- A garnet hopper hangs plumb from a pivot on a moving robot arm. This piece joins hopper to pivot and limits the swing.
- Datum: pivot axis.
- Pivot bush: 23 mm outside, pressed in, 20 mm long under its flange.
- Hopper cap: its top lies 82 mm below the datum, with two 9 mm holes 24 mm apart and 12 mm of metal under the screw heads.
- Stops: two rubber rings, 50 mm outside, centred 150 mm from the datum and 79.4° apart. They must allow 43° of swing.
- Blow on a ring: 1.4 kN.
- Spray and grit; 100 a year.

The swing fixes the width. Of the 79.4° between the rings, 43° is travel, which leaves 18.2° each side. At 150 mm radius that is 47 mm, and less the ring's 25 mm it leaves 22 mm each side, a bar 44 mm wide, just touching the rubber at rest.

The bush sets the thickness at 20 mm. The bar runs 82 mm down to the cap and 162 mm up, about 20 mm past the point where the rings touch.

The weak section is at the 23 mm reamed bore. The ring touches 142 mm up the bar, and 1.4 kN × 142 mm is 200 N m on about 5,500 mm³, so 36 MPa. 6061-T6 carries that easily and keeps weight off the arm. It is sawn from bar, milled and drilled, with two M8 threads in its lower end.

CAD program (CadQuery, mm):

```python
"""Hanger."""

import cadquery as cq

PITCH = {8: 1.25}  # ISO 261

HANGER = (44, 20, 244)  # its tail swings between two rubber rings
PIVOT_BUSH = (20, 23, 30, 1.5)  # bore, outside, and its flange
TOP_CAP_Z = (-97, -82)
HANGER_SCREWS = ((-12, 0), (12, 0))
d, length, grip = 8, 30, 12

thread = length - grip + 2 * PITCH[d]
depth = thread + 2 * PITCH[d]
core = d - PITCH[d]


# Tapped holes stand at their major diameter; blind ones end in the drill's point of 118 degrees.
tapped = (
    cq.Workplane("XZ")
    .polyline([
        (0, 0),
        (d / 2, 0),
        (d / 2, thread),
        (core / 2, thread),
        (core / 2, depth),
        (0, depth + 0.3 * core),
    ])
    .close()
    .revolve(360, (0, 0), (0, 1))
)

hanger = (
    cq.Workplane("XY", origin=(0, 0, TOP_CAP_Z[1]))
    .box(*HANGER, centered=(True, True, False))
)
for x, y in HANGER_SCREWS:
    hanger = hanger.cut(tapped.translate((x, y, TOP_CAP_Z[1])))

pivot = cq.Workplane("XZ").circle(PIVOT_BUSH[1] / 2).extrude(HANGER[1] / 2 + 1, both=True)

result = hanger.cut(pivot)
```
